Between a quadcopter's camera and the right-hand plate of its cage goes a pad that damps vibration and holds, by friction, whatever tilt the pilot sets from 0 to 45 degrees. In mm from the craft's centre (x right as seen from ahead, y aft, z from the ground), the camera's side is at x 9.5 and the plate's pocket floor at x 12.3, with an M2 clamping screw through all three at y -77, z 22.5. The pocket ends at y -68.5 behind and z 36.2 above, its lower edge rises from z 13 at y -80 to 16.1 at y -90.3, and its 1.5 mm thick floor has a window with 2.5 mm radii and (y, z) corners (-82.5, 18.5), (-79.5, 32.5), (-87, 30.8) and (-88.3, 20.5); nothing may pass the cage's nose at y -97, and 2,000 are needed a year.

Grip and damping both ask for a soft, tough material, so the cheek is moulded in TPU.

The gap from camera to pocket is 2.8 mm. The pad is 2.85 mm thick, so it is already squeezed by 0.05 mm before the screw adds its clamping. Its outline follows the pocket with about 0.3 mm to spare behind, above and below. In front it runs on to y -95.5, beside the lens, and stays behind the cage's nose.

Friction turns the pad as well as holding the camera, so something must lock it to the cage. A key 1.5 mm high, as deep as the pocket's floor, enters the window. It is 0.1 mm oversize all round and stays put by itself during assembly; a 0.4 mm chamfer leads it in.

A 2.2 mm hole lets the M2 screw through, so this one screw is both pivot and clamp.

The model, in CadQuery:

```python
"""Cheek right. Its key is squeezed into the cage's window. The camera's screw passes through cage and cheek, and clamps both."""

import math
import cadquery as cq

M2_CLEAR = 2.2
CAGE_SEAT = 12.3
CAGE_WINDOW = [(-82.5, 18.5), (-79.5, 32.5), (-87, 30.8), (-88.3, 20.5)]
CHEEK_PROFILE = [(-68.8, 13.3, 2.5), (-68.8, 35.9, 2.5), (-85.5, 35.9, 10), (-95.2, 30.8, 7), (-95.6, 21, 6), (-90.5, 16.4, 4), (-80, 13.3, 6)]
CHEEK_KEY, CHEEK_GRIP, CHEEK_NIP = 1.5, 0.1, 0.05  # the key's height, its oversize all round, and the squeeze between camera and cage
CAMERA_AT = (-77, 22.5)
CAMERA_W = 19


def side(x):
    return cq.Workplane("YZ", origin=(x, 0, 0))


def outline(corners, plane, radius=0.0):
    """A closed wire on the workplane, rounded at its corners (a, b) or (a, b, radius)."""
    wire = plane
    for i, here in enumerate(corners):
        before, after = corners[i - 1], corners[(i + 1) % len(corners)]
        p, r = cq.Vector(*here[:2]), here[2] if len(here) > 2 else radius
        a = (cq.Vector(*before[:2]) - p).normalized()
        b = (cq.Vector(*after[:2]) - p).normalized()
        half = a.getAngle(b) / 2
        back = r / math.tan(half)
        start, end = p + a * back, p + b * back
        middle = p + (a + b).normalized() * (r / math.sin(half) - r)
        wire = wire.lineTo(start.x, start.y) if i else wire.moveTo(start.x, start.y)
        wire = wire.threePointArc((middle.x, middle.y), (end.x, end.y))
    return wire.close()


key = (
    outline(CAGE_WINDOW, side(CAGE_SEAT + CHEEK_NIP), 2.5)
    .offset2D(CHEEK_GRIP)
    .extrude(CHEEK_KEY)
)
screw_hole = side(CAMERA_W / 2).moveTo(*CAMERA_AT).circle(M2_CLEAR / 2).extrude(10)

cheek = (
    outline(CHEEK_PROFILE, side(CAMERA_W / 2))
    .extrude(CAGE_SEAT + CHEEK_NIP - CAMERA_W / 2)
    .union(key)
    .faces(">X")
    .edges()
    .chamfer(0.4)
    .cut(screw_hole)
)

result = cheek
```
